- Closes the front of a 600 V rotary switch and carries its mechanism. 20,000 needed yearly.
- Datum: knob axis at the panel; z outwards. The housing's rim is 50.5 x 60 mm at z 42.5.
- Spindle: 11 mm journal; its flange reaches z 56.95 and pushes outwards with 54 N. Two opposite lugs, radius 8.6 and 40° wide, must stop after 90° of clockwise turn, at 2 N m. When off, one lug spans −4° to 36°, counted from x towards y.
- Cam disc: radius 14.5, front at z 42.3, with two opposite notches 76° wide down to radius 12.2, one of them from 84° to 160° when off. It must stop after 64°, also clockwise.
- Two sliders, 11.8 wide, move along x between z 42.6 and 54.8. Their 9.5 mm springs push outwards with 75 N at x ±17.
- Six M4 terminal screws at x 0 and ±15.8, y ±24: domed pan heads (ISO 7045) 8 mm across, tops at z 38. They must stay captive yet take a screwdriver.
- Six contact strips, tops at z 22.9, need holding down at y ±19.
- Two 2.2 x 9.5 tapping screws, heads 4.2 mm across, fasten the cover to the housing at x −7.9, y 15.4 and x 7.9, y −15.4.

One moulding does the work of cover, bearing and stops. PA6-GF30 V0 insulates and carries the stop loads, and everything faces front or back, so the mould pulls straight.

An oblong boss, 39 x 24 mm, rises to z 59 over the sliders. Its 2 mm roof has an 11.3 mm hole for the journal and takes the spindle's thrust. Flat seats inside take the slider springs.

Two pegs under the roof span 50°, because 180 − 40 − 90 = 50. At 2 N m each carries 2000 / (2 x 7.65) = 131 N on about 3.5 mm², or 37 MPa. Two pegs of 12° at the rim stop the cam: 76 − 64 = 12.

A plug stands over each terminal screw. Its 6.3 mm hole admits the driver but not the 8 mm head. Narrow blades beside the plugs reach down to z 22.9 and trap the contact strips.

The part in build123d (millimetres):

```python
"""Front cover."""

from build123d import *

PITCH, WALL, DRAFT = 15.8, 2, 0.6
POLES = (-PITCH, 0, PITCH)
BOTH, CUT = (1, -1), Mode.SUBTRACT
WIDTH = 50.5
END_Y = 30
RIM_Z = 42.5
FACE_Z = RIM_Z + WALL
BOSS_L, BOSS_W, BOSS_Z, BOSS_WALL = 39, 24, 59, 1.8
ROOF_Z = BOSS_Z - WALL
CHAMBER_Y = 18.3
POCKET_Y = (19.6, 28.4)
NOTCH_W = 6.7
CASE_SCREWS, CASE_SCREW_Z = ((-PITCH / 2, 15.4), (PITCH / 2, -15.4)), FACE_Z - 0.8  # 11 mm of creepage from the terminal screws
TERMINAL_Y = 24
STRIP_Z = 21
PLUG_Z, DRIVER_D = 37.8, 6.3
CONTACT_T = 1.9
TURN = 90
CAM_R = 14.5
CAM_Z = (40.6, 42.3)
CAM_PEG = (84, 96)
CAM_NOTCH_R = 12.2
LOBE_Z = 54.9
DOG_R = 6
STOP_LUG = (-4, 36)
STOP_R = 8.6
JOURNAL_D = 11
FLANGE_Z = (LOBE_Z + 0.1, ROOF_Z - 0.05)
SLIDER_X = 4.75
SLIDER_W = 11.8
SLIDER_SEAT = 2.5
SLIDER_Z = (RIM_Z + 0.1, LOBE_Z - 0.1)
DETENT_SEAT_X = 17
DETENT_SPRING = (1.2, 9.5, 2.5, 11.9, DETENT_SEAT_X - SLIDER_X - SLIDER_SEAT)


def drafted(sketch, z, mode=Mode.ADD, taper=DRAFT):
    """Extrudes an outline from z[0] to z[1]; it narrows on the way."""
    with BuildPart() as prism:
        extrude(sketch, abs(z[1] - z[0]), dir=(0, 0, 1), taper=taper)
    add(Pos(0, 0, z[0]) * (prism.part if z[1] > z[0] else prism.part.mirror(Plane.XY)), mode=mode)


def pad(width, y, z, xs=(0,), ends=(1,), mode=Mode.ADD, taper=DRAFT, r=0):
    """Drafted pads or pockets from y[0] to y[1], one at each of xs, at one end or both; r rounds their corners."""
    with BuildSketch() as outline:
        with Locations([(x, end * sum(y) / 2) for x in xs for end in ends]):
            Rectangle(width, abs(y[1] - y[0]))
        if r:
            fillet(outline.vertices(), r)
    drafted(outline.sketch, z, mode, taper)


def post(d, spots, z, mode=Mode.ADD):
    """Drafted round posts or holes."""
    with BuildSketch() as outline:
        with Locations(list(spots)):
            Circle(d / 2)
    drafted(outline.sketch, z, mode)


def sector(radius, angles, inner=0):
    """Two opposite sectors of a disc or ring."""
    with BuildSketch() as outline:
        for half in (0, 180):
            with BuildLine():
                arc = CenterArc((0, 0), radius, angles[0] + half, angles[1] - angles[0])
                Polyline(arc @ 1, (0, 0), arc @ 0)
            make_face()
        if inner:
            Circle(inner, mode=CUT)
    return outline.sketch


terminals = [(x, end * TERMINAL_Y) for x in POLES for end in BOTH]
with BuildPart() as cover:
    pad(WIDTH, (-END_Y, END_Y), (RIM_Z, FACE_Z))
    fillet(cover.edges().group_by(Axis.Z)[-1], 0.7)
    with BuildSketch() as boss:
        SlotOverall(BOSS_L, BOSS_W)
    drafted(boss.sketch, (FACE_Z, BOSS_Z))
    fillet(cover.edges().group_by(Axis.Z)[-1], 2.8)
    with BuildSketch() as room:
        SlotOverall(BOSS_L - 2 * BOSS_WALL, BOSS_W - 2 * BOSS_WALL)
        Rectangle(BOSS_L, DETENT_SPRING[1] + 0.6)
        Rectangle(2 * DETENT_SEAT_X + 0.2, BOSS_W, mode=Mode.INTERSECT)  # flat seats for the detent springs
    drafted(room.sketch, (RIM_Z, ROOF_Z), CUT)
    # Slider channels, and the stop pegs of spindle and cam
    pad(9.8, (SLIDER_W / 2 + 0.1, SLIDER_W / 2 + 1.7), (ROOF_Z, RIM_Z), (-11.4, 11.4), BOTH)
    pad(8.2, (2.2, 3.7), (ROOF_Z, SLIDER_Z[1] + 0.2), (-13.3, 13.3), BOTH)
    drafted(sector(STOP_R + 2, (STOP_LUG[1], STOP_LUG[0] + TURN), DOG_R + 0.7), (ROOF_Z, FLANGE_Z[0] + 0.1), taper=0)
    post(JOURNAL_D + 0.3, [(0, 0)], (BOSS_Z, ROOF_Z), CUT)
    drafted(sector(CAM_R, CAM_PEG, CAM_NOTCH_R + 0.3), (RIM_Z, CAM_Z[0] + 0.2))
    # Plugs keep the terminal screws captive; blades trap the fixed contacts
    pad(8.6, (POCKET_Y[0] + 0.15, POCKET_Y[1] - 0.15), (RIM_Z, PLUG_Z), POLES, BOTH)
    pad(NOTCH_W - 0.3, (CHAMBER_Y - 0.1, POCKET_Y[0] + 0.3), (RIM_Z, STRIP_Z + CONTACT_T), POLES, BOTH)
    post(DRIVER_D, terminals, (FACE_Z, PLUG_Z), CUT)
    with Locations([(*spot, FACE_Z) for spot in CASE_SCREWS]):
        CounterBoreHole(1.2, 2.3, FACE_Z - CASE_SCREW_Z, WALL)

result = cover.part
```
